- One of two equal links that let a bicycle lamp rise and sink without tilting.
- Datum: the pivot at the lamp.
- Both pivots turn in sheet-metal sleeves, 28 mm wide and 3.3 mm inside, which are closed round the link after it is laid in. The link must also keep the sleeves from shifting sideways.
- It swings from 48 to 12 degrees below level and must give at least 17 mm of upright travel.
- A sheet clasp, up to 13.5 mm long, wraps both legs midway. There the legs are 25.4 mm apart between centres.
- A stop's head, 31.4 mm wide, must pass between the legs at their widest place during assembly.
- Worst load: 50 N across the link at the lamp's pivot, while the stop holds both legs 9 mm from the other pivot.
- Rain and grit; 100,000 a year.

Two pivots and two legs make a closed loop, so a single length of 3 mm wire does the job with no joint to weld. Its ends butt in the middle of the lamp's sleeve, which holds them in line.

The pivots are 36 mm apart. Travel is then 36 x (sin 48° - sin 12°) = 19.3 mm.

At each end of a pivot the wire turns outward before it runs in to the waist. These shoulders keep the sleeve in place. They also open the loop to 32 mm inside, so the stop's head passes with 0.3 mm a side. The waist is straight for 13.6 mm, room for the clasp.

At the stop the two legs bend under 50 x 27 = 1,350 N mm. Their section modulus is 5.3 mm³ together, which gives 255 MPa. Hard-drawn wire yields at 415 MPa. The inside bend radius is 2 mm, two thirds of the wire. Phosphate and japan keep off rust.

The model, in CadQuery:

```python
"""Link."""

import math

import cadquery as cq

PLAY = 0.1
SLEEVE_W = 28
WIRE_D = 3
LINK_L = 36
LINK_WAIST = 25.4
LINK_R = 3.5
LINK_SLANT = 45
LINK_START = (-PLAY, 0, 0)  # the wire's ends butt in the lamp's sleeve


def polar(length, angle):
    return length * math.cos(math.radians(angle)), length * math.sin(math.radians(angle))


def route(start, heading, *moves):
    """A line of straights (a length) and bends (degrees to the left, radius)."""
    line = cq.Workplane("XY", origin=start)
    for move in moves:
        if isinstance(move, tuple):
            turn, radius = move
            chord = 2 * radius * math.sin(math.radians(abs(turn) / 2))
            line = line.tangentArcPoint(polar(chord, heading + turn / 2))
            heading += turn
        else:
            line = line.polarLine(move, heading)
    return line.wire()


def link_moves():
    turn, (run_x, run_y) = (90 + LINK_SLANT, LINK_R), polar(1, LINK_SLANT)
    slant = ((SLEEVE_W - LINK_WAIST) / 2 + LINK_R * (2 * run_x - 1)) / run_y
    waist = LINK_L - 2 * (LINK_R * (1 + 2 * run_y) + slant * run_x)
    leg = turn, slant, (-LINK_SLANT, LINK_R), waist, (-LINK_SLANT, LINK_R), slant, turn
    return SLEEVE_W / 2 - PLAY, *leg, SLEEVE_W, *leg, SLEEVE_W / 2 - PLAY


link = (
    cq.Workplane("YZ", origin=LINK_START)
    .circle(WIRE_D / 2)
    .sweep(route(LINK_START, 180, *link_moves()))
)

result = link
```
